In a drone's battery, a power socket and its leads lie beneath the cells. They must be wired and tested before the cells enter the case.

- Datum: the top edges of an open channel in the case, Z up; Y 0 at the face of the plug that the socket meets, Y toward the rear. The channel is 17 mm wide over its walls and runs from Y -13.1 to 97.7. It must end up roofed.
- The socket, 13 mm wide, lies below from Y -12 to -0.3, with its top at Z -0.5. Its leads rise from that top.
- Above lie four wrapped cells in two rows, lowest at Z 5.75 along X ±9.35 and ending at Y 89.2. Cells on both sides leave 19 mm between them.
- Leads to carry rearward: three of 3 mm, one of 1.2 and two of 0.8. One of the 3 mm leads comes from the cells' front end, ahead of the channel, along X 0; the others come from the socket.
- Peak current 37 A; landings at five times gravity.
- 400 a year.

This is a long, thin-walled trough that insulates and is glued on several faces. PA12 in a flame-retardant grade, as it lies between cells and heavy leads, sintered lying flat, gives it at 400 a year without a mould.

The floor is 17 mm wide, 110.8 mm long and 1.1 mm thick, so it rests on the channel's walls and roofs it from end to end. Two sides, 1.1 mm thick, rise 4.65 mm from it and just meet the cells' wraps, where they are bonded. They stop with the cells at Y 89.2.

Between them is a lane 14.8 mm wide. Three 3 mm leads take 9 mm of it, and the thin ones lie above or between.

Under the front end a pad of 14.2 x 11.7 mm, 0.5 mm thick, fills the gap to the socket, which is glued to it. A window of 12.4 x 9 mm lets the leads up and can be potted after soldering.

The part in CadQuery (millimetres):

```python
"""Lead tray. Carries the socket and its leads under the cells, so that the pack is wired and tested in the open. In the case it roofs the tunnel, which is the brief's channel: its top edges lie at Z 279 here, and the brief's Y 0 at Y -29."""

import cadquery as cq

CELL_D = 18.4
CELL_LENGTH = 65
CELL_LOW_Z = 278
CELL_HIGH_Z = CELL_LOW_Z + 16.2
PACK_HALF = 73
PACK_WALL = 1.1
PACK_END = 1.5
STRIP_THICK = 0.3
BARRIER_THICK = 0.4
WRAP_THICK = 0.25
PAIR_THICK = STRIP_THICK + BARRIER_THICK / 2  # the thicker strips on the cells' ends; two of them fill the gap between front and rear cells
CELLS_Y = -PACK_HALF + PACK_END + 0.2 + PAIR_THICK
LINK_Y = CELLS_Y + CELL_LENGTH + PAIR_THICK
CELLS_END = LINK_Y + PAIR_THICK + CELL_LENGTH
TEE_HEAD = 14
TEE_PLAY = 0.4
TUNNEL_TOP = 279
TUNNEL_END = 68.7
TUNNEL_WIDTH = TEE_HEAD + 2 * (TEE_PLAY + PACK_WALL)
BLADE_Y, BLADE_SIZE, BLADE_Z = -29, (13, 12, 7), 271.5  # mating face and body of the blade connector
SOCKET_WINDOW = (12.4, 9)
CATCH_PLAY = 0.3
PRINT_PLAY = 0.3  # on each side, where a sintered piece fits into another


def block(x, y, z):
    """A box between two values on each axis."""
    return (
        cq.Workplane("XY")
        .box(x[1] - x[0], y[1] - y[0], z[1] - z[0])
        .translate((sum(x) / 2, sum(y) / 2, sum(z) / 2))
    )


def both(size):
    return -size / 2, size / 2


def socket_window():
    """The way of the socket's leads through the tray."""
    start = BLADE_Y - BLADE_SIZE[1] + 1
    return block(both(SOCKET_WINDOW[0]), (start, start + SOCKET_WINDOW[1]), (BLADE_Z + BLADE_SIZE[2], TUNNEL_TOP + PACK_WALL))


socket, roof, wraps = BLADE_Y - BLADE_SIZE[1], TUNNEL_TOP + PACK_WALL, CELL_HIGH_Z - CELL_D / 2 - WRAP_THICK
lane = TUNNEL_WIDTH - 2 * PACK_WALL

result = (
    block(both(TUNNEL_WIDTH), (socket - PACK_WALL, TUNNEL_END), (TUNNEL_TOP, roof))
    .union(block(both(TUNNEL_WIDTH), (socket - PACK_WALL, CELLS_END), (roof, wraps)))  # sides, which are bonded to the cell wraps
    .cut(block(both(lane), (socket - PACK_WALL, CELLS_END), (roof, wraps)))
    .union(block(both(lane - 2 * PRINT_PLAY), (socket, BLADE_Y - CATCH_PLAY), (BLADE_Z + BLADE_SIZE[2], TUNNEL_TOP)))  # seat of the socket
    .cut(socket_window())
)
```
